- Side brace of a welded gripper jaw, one at each side: it stiffens the corner between a horizontal top plate and a hanging blade.
- Datum: the blade's outer face (x = 0) and the top plate's upper face (z = 0).
- Top plate: 162 mm long, 15.5 mm thick. Blade: 148 mm wide, 9.5 mm thick, parallel down to z = −290, then narrowing.
- A cross rib meets the part at z = −175, from x = 9.5 to 23. On one side of the jaw a cylinder lug is welded on at x = 33 to 46, down to z = −42.
- Load on the whole jaw: 990 N outward at z = −352, and 1.2 kN of casting weight on pins there.
- Room: below z = −60 the casting starts at x = 51.5.
- Coolant and iron dust.
- 480 a year.

Alone, the blade is too soft. As a 9.5 mm strip 337 mm long it would bend 990 × 337³ / (3 × 210,000 × 10,700) = 5.6 mm under the closing force. Two cheeks turn it into a channel. At z = −105 the channel's stress is about 53 MPa.

The outline follows the bending moment and the casting. Along the top the cheek runs from the blade to the plate's end at x = 162. Its inner edge lies at x = 50 at z = −56 and at x = 36 at z = −105, and comes back to x = 23 at z = −290, where the blade begins to taper. So it stays behind the casting's face at 51.5 mm.

It is cut by laser from 9.5 mm S355, the blade's thickness, which suits equal fillet welds. It has no holes or bends, so the same piece serves either side. Paint follows welding.

The part in CadQuery (millimetres):

```python
"""Jaw cheek, drawn lying flat: x is the brief's x, y is the brief's z, and the thickness is centred on z = 0."""

import cadquery as cq

PLATE_10 = 9.53
JAW_TOP_L = 162
JAW_TOP_T = 15.5
JAW_TAPER_Z = -290


cheek = (
    cq.Workplane("XY")
    .polyline([
        (PLATE_10, -JAW_TOP_T),
        (JAW_TOP_L, -JAW_TOP_T),
        (JAW_TOP_L, -30),
        (50, -56),
        (46, -88),
        (36, -105),
        (23, JAW_TAPER_Z),
        (PLATE_10, JAW_TAPER_Z),
    ])
    .close()
    .extrude(PLATE_10 / 2, both=True)
)

result = cheek
```
